Two leaf springs, one for each wheel, meet at the middle of a rover's axle. I need the plate that clamps their roots; one lies below them and an identical one above.

Taking the axle's centre as datum, x across the rover: each leaf is 5 mm thick and 200 mm wide and ends 0.5 mm from the centre line. M8 screws pass plates and leaves at (±45, ±35.5) into 16 mm pillars below. Each leaf is located by two 4 mm spring pins, at x = 16 or -16 and y = ±45. At 480 mm from the centre, a wheel pushes its leaf up with as much as 410 N.

On the upper plate lies a tube that carries electronics. Its two M6 screws come down at (0, ±40) and reach 7 mm into the plate. Outdoor use. We build eight plates a year.

The leaf must not bend through its own screw holes. Those end 49.5 mm from the centre, so the plate is 130 mm long and grips the leaf out to 65 mm. Bending then starts in metal without holes.

Across the rover's length, 110 mm covers the screws and leaves 8 mm of metal outside the pins. The plate is 8 mm thick, so the M6 screws get 7 mm of thread, more than their own diameter, and no nuts have to be reached under the leaves.

It is 6061-T6, laser-cut, because all its features go straight through. The pin holes are then drilled and the M6 holes tapped in a jig, so that the pins fit tightly and both plates match. A 56 mm round window in the middle takes out 53 g and stays 9 mm clear of the threads. The lower plate doesn't use its threads; one shape for both is simpler to stock.

CAD program (FreeCAD, mm):

```python
"""Spring plate."""

import FreeCAD as App
import Part
from FreeCAD import Vector

Z = Vector(0, 0, 1)
CLEAR = {3: 3.4, 4: 4.5, 5: 5.5, 6: 6.6, 8: 9, 10: 11, 12: 12.5}  # clearance holes
DOWEL_D = 4  # slotted spring pins, in drilled holes
PILLAR_X = 45
PILLAR_Y = 35.5
PILLARS = [(i * PILLAR_X, j * PILLAR_Y) for i in (1, -1) for j in (1, -1)]
SEAT_L, SEAT_W, SEAT_T, SEAT_WINDOW, TRAY_SCREW_Y = 130, 110, 8, 56, 40
SEAT_DOWELS = [(i * 16, j * 45) for i in (1, -1) for j in (1, -1)]  # two for each leaf


def drill(piece, d, depth, way, *points):
    """Holes in the piece, from the points along way."""
    return piece.cut([Part.makeCylinder(d / 2, depth, Vector(*p), way) for p in points])


def make_spring_plate():
    plate = Part.makeBox(SEAT_L, SEAT_W, SEAT_T, Vector(-SEAT_L / 2, -SEAT_W / 2, 0))
    corners = [e for e in plate.Edges if e.BoundBox.ZLength > SEAT_T / 2]
    plate = plate.makeFillet(10, corners)
    plate = drill(plate, CLEAR[8], SEAT_T, Z, *PILLARS)
    plate = drill(plate, DOWEL_D, SEAT_T, Z, *SEAT_DOWELS)
    plate = drill(plate, SEAT_WINDOW, SEAT_T, Z, (0, 0))
    plate = drill(plate, 6, SEAT_T, Z, (0, TRAY_SCREW_Y), (0, -TRAY_SCREW_Y))  # tapped M6
    return plate


result = make_spring_plate()
Part.show(result)
```
